- Floor and long sides of a 63 A tap-off box for live busbar trunking; IP54; 10,000 a year.
- Millimetres from the middle of the floor's underside: x across, y along, z up.
- It stands on flat bands at x ±73 to ±80, z −1.5. The outlet's collar, z −2.5, must halve a 5 mm foam ring.
- Contacts pass through 122.6 x 55 at y −34.
- End walls: 202 x 84, inner faces at y ±111.5.
- Hooks, 2 thick, come up at y −78 and 104, between x ±82.8 and ±99.5, onto 6 mm shafts at x ±93, z 7.
- Contact carrier: M4 at x ±76, y −56 and −8. Rail: M5 at x ±75, y 26.5.
- Lid pins: 5 mm at y 107, z 38.5; 4 mm at y 89, z 75.5.
- Seals, glued on: a split rubber pad, 2 thick, on the floor round each hook, over its slot; a foam ring outside, round each 5 mm lid pin.
- Each side: glands M25 (two), M32, M40, some unused; 150 N cable pull.

A cable can drag one side outward with 150 N, and the box must stay sealed. So floor and sides are one folded channel of 1.5 mm DC01 steel: it has no seam along its length, and the end walls brace both sides. At 10,000 a year it is stamped in progressive tools, then powder-coated.

Four pressed feet, 1.5 mm high, stand on the trunking's bands. They hold the floor 2.5 mm off the outlet's collar, which squeezes the 5 mm foam by half.

The hook slots are 2.6 mm wide, 0.3 mm clear on each face of a hook. They run out through the bends, because the hooks reach x 99.5 as they come up and the bend already starts at x 98.

Each side has four knockouts, pressed 1.2 mm into the sheet, so an unused entry needs no plug. Their lower edges lie at z 10.25 or higher. The tops of the hook shafts are at z 10, so a cable comes in above them.

The model, in build123d:

```python
"""Box body."""

import math
from build123d import *

PIN_PLAY = 0.2
M4 = 4
M5 = 5
OUTLET_FIRST = 235
WELL = (122.6, 55)
OUTLET_WINDOW_R = 3
BOX_Y, BOX_W, BOX_L, BOX_H, BOX_T = 269, 202, 226, 84, 1.5
FOOT_H, FOOT_D, FOOT_X, FOOT_Y = 1.5, 7, 76.5, 95
PLUG_Y = OUTLET_FIRST - BOX_Y
SIDE_KNOCKOUTS = ((-42, 23.5, 25.5), (-2, 23.5, 25.5), (30, 28, 32.5), (71.5, 30.5, 40.5))  # gland holes M25, M32, M40; spaced for their locknuts and the lid's leg
KNOCKOUT_STEP = 1.2  # each slug is sheared through, hangs on two ties 2 wide and is sealed by the coat; drawn without the crack
HINGE_Y = 107
HINGE_Z = 38.5
HINGE_D = 5
HINGE_TAIL = 4
HINGE_SINK = 5.4
HOOK_T = 2
HOOK_Y = (-78, 104)
HOOK_SLOT_X, HOOK_SLOT_W, HOOK_SLOT_TOP = 82.5, HOOK_T + 0.6, 3.1
STAY_PIN_Y = 89
STAY_Z = 75.5
CARRIER_STUDS = [(x, y) for x in (-76, 76) for y in (-22, 26)]
RAIL_Y = 26.5
RAIL_STUD_X = 75


def flat(z, up=1):
    return Plane(origin=(0, 0, z), x_dir=(1, 0, 0), z_dir=(0, 0, up))


def both_sides(x, y=0):
    return [(-x, y), (x, y)]


def corners(x, y):
    return both_sides(x, -y) + both_sides(x, y)


def prisms(size, places, z0, z1, draft=0, r=0, mode=Mode.ADD):
    """A boss or pocket at each place, round or rectangular, that narrows from z0 to z1."""
    up = 1 if z1 > z0 else -1
    with BuildSketch(flat(z0, up)) as plan:
        with Locations(*[(x, up * y) for x, y in places]):
            if not isinstance(size, tuple):
                Circle(size / 2)
            elif r:
                RectangleRounded(*size, r)
            else:
                Rectangle(*size)
    extrude(plan.sketch, abs(z1 - z0), taper=draft, mode=mode)


def rounds(plane, circles, depth, mode=Mode.SUBTRACT, both=False):
    """Holes or pegs (u, v, diameter) on a plane."""
    with BuildSketch(plane) as plan:
        for u, v, d in circles:
            with Locations((u, v)):
                Circle(d / 2)
    extrude(plan.sketch, depth, both=both, mode=mode)


def folded(plane, points, t, r):
    """The section of a sheet t thick along a middle line, with inside radius r at each bend that has no third number."""
    line = [Vector(*p[:2]) for p in points]
    radii = [(*p, r)[2] for p in points[1:-1]]
    ways = [(b - a).normalized() for a, b in zip(line, line[1:])]
    left = [Vector(-w.Y, w.X) for w in ways]
    with BuildSketch(plane) as section:
        with BuildLine():
            for side in (t / 2, -t / 2):
                at = line[0] + left[0] * side
                for k, corner in enumerate(line[1:-1]):
                    turn = math.atan2(ways[k].cross(ways[k + 1]).Z, ways[k].dot(ways[k + 1]))
                    setback = (radii[k] + t / 2) * math.tan(abs(turn) / 2)
                    start = corner - ways[k] * setback + left[k] * side
                    Line(at, start)
                    at = corner + ways[k + 1] * setback + left[k + 1] * side
                    TangentArc(start, at, tangent=ways[k])
                Line(at, line[-1] + left[-1] * side)
            for end in (0, -1):
                Line(line[end] + left[end] * t / 2, line[end] - left[end] * t / 2)
        make_face()
    face = section.sketch.face()
    return face if face.normal_at().dot(plane.z_dir) > 0 else -face


def mirrored(half):
    return [(-p[0], *p[1:]) for p in reversed(half)] + list(half)


def emboss(d, places, z, h, t):
    """A round form with a flat top d across and walls at 45 degrees, raised h from the sheet's face at z."""
    foot = d + 2 * abs(h)
    back = z - math.copysign(t, h)
    prisms(foot, places, z, z + h, 45)
    prisms(foot, places, back, back + h, 45, mode=Mode.SUBTRACT)


def half_shear(plane, circles, t, step):
    """Knockouts or pegs: pushed in by step from the face that the plane's normal leaves."""
    rounds(plane.offset(-t), circles, -step, Mode.ADD)
    rounds(plane, circles, -step)


def pin_seats(x, y, z, out=1):
    """A hole on each side for the tail of a pin, countersunk from outside or (out = -1) from inside."""
    with Locations(*[Plane((s * x, y, z), z_dir=(s * out, 0, 0)) for s in (-1, 1)]):
        CounterSinkHole(HINGE_TAIL / 2, HINGE_SINK / 2, BOX_T, 90)


t, x = BOX_T, (BOX_W - BOX_T) / 2
with BuildPart() as body:
    extrude(folded(Plane.XZ, mirrored([(x, t / 2), (x, BOX_H)]), t, t), BOX_L / 2 - BOX_T, both=True)
    for s in (-1, 1):
        side = Plane(origin=(s * BOX_W / 2, 0, 0), x_dir=(0, s, 0), z_dir=(s, 0, 0))
        half_shear(side, [(s * y, z, d) for y, z, d in SIDE_KNOCKOUTS], t, KNOCKOUT_STEP)
    rounds(Plane.YZ, [(HINGE_Y, HINGE_Z, HINGE_D + PIN_PLAY)], BOX_W, both=True)
    pin_seats(BOX_W / 2, STAY_PIN_Y, STAY_Z)
    emboss(FOOT_D, corners(FOOT_X, FOOT_Y), 0, -FOOT_H, t)
    prisms(WELL, [(0, PLUG_Y)], 0, t, r=OUTLET_WINDOW_R, mode=Mode.SUBTRACT)
    # The hooks' slots run right through the bends
    prisms((BOX_W - 2 * HOOK_SLOT_X, HOOK_SLOT_W), [p for y in HOOK_Y for p in both_sides(BOX_W / 2, y)], 0, HOOK_SLOT_TOP, mode=Mode.SUBTRACT)
    prisms(M4, [(u, v + PLUG_Y) for u, v in CARRIER_STUDS], 0, t, mode=Mode.SUBTRACT)
    prisms(M5, both_sides(RAIL_STUD_X, RAIL_Y), 0, t, mode=Mode.SUBTRACT)

result = body.part
```
